This plate closes the inner end of a robot's connector box and bolts the box to the iron base. The box's sheet walls fit around it, 328 mm wide and 410 mm high inside, with 6 mm corner radii, and are welded to it. From the plate's centre, the base offers seven M8 threads at ±112 mm across and ±150 and 0 mm in height, with the seventh, for earthing, at -80 and -150 mm. A slotted rubber cable insert needs a 140 × 70 mm window, centred at -7 mm across and -38 mm in height. The joint has a foam seal, and the box overhangs by 252 mm with its cables pulling on it. Yearly volume: 120.

The plate has to press the foam evenly although its screws are up to 224 mm apart, and it carries the whole overhanging box. At 6 mm it is eight times as stiff as the 3 mm sheet that would do for a cover.

Its outline is the inside of the box, 328 × 410 mm with 6 mm corners. It therefore also serves as the jig that squares the walls during welding. S235 welds easily to sheet steel.

The seven holes are 9 mm for M8. They give enough play to line up a welded box with a machined face. Apart from them only the cable window is cut out, and the rest stays solid, which keeps the plate stiff and the box closed.

A laser cuts everything in one pass, and the plate is powder coated together with the box. Coated all over, the plate would keep the earth lug at the seventh hole off the steel, and a fault in a cable could make the box live. A circle of 20 mm round that hole, on the side toward the inside of the box, is therefore masked before coating. An M8 ring lug is about 15 mm wide, so it lies wholly on bare steel. Once it is screwed down, a film of acid-free grease keeps the bare steel from rusting.

CAD program (CadQuery, mm):

```python
"""Front box frame, drawn lying flat about its centre: x runs across, y is the height, and the face at z = 0 looks toward the base."""

import cadquery as cq

CLEAR = {3: 3.4, 4: 4.5, 5: 5.5, 6: 6.6, 8: 9, 10: 11, 12: 13.5, 16: 17.5}  # ISO 273 medium


def corners(u, v, about=(0, 0)):
    return tuple((about[0] + a * u, about[1] + b * v) for a, b in ((1, 1), (-1, 1), (-1, -1), (1, -1)))


FOOT_PARTING = 20
BOX_HALF = 167
BOX_TOP = 436
BOX_MIDDLE = (BOX_TOP + FOOT_PARTING) / 2
BASE_EARTH = (-80, -150)  # a circle of 20 round this hole, on the face at z = FRAME, is masked before powder coating
NECK_HOLES = corners(112, 150) + ((112, 0), (-112, 0), BASE_EARTH)
SHEET = 3

BOX_BEND = 6
FRAME = 6
BOX_INSIDE = (2 * (BOX_HALF - SHEET), BOX_TOP - FOOT_PARTING - 2 * SHEET)
HARNESS_Z = 190
ENTRY, ENTRY_AT = (140, 70), (-7, HARNESS_Z - BOX_MIDDLE)

entry = cq.Sketch().push([ENTRY_AT]).rect(*ENTRY).reset().vertices().fillet(6)

result = (
    cq.Workplane("XY")
    .rect(*BOX_INSIDE)
    .extrude(FRAME)
    .edges("|Z")
    .fillet(BOX_BEND)
    .faces(">Z")
    .workplane(origin=(0, 0, 0))
    .pushPoints(NECK_HOLES)
    .hole(CLEAR[8])
    .faces(">Z")
    .workplane(origin=(0, 0, 0))
    .placeSketch(entry)
    .cutThruAll()
)
```
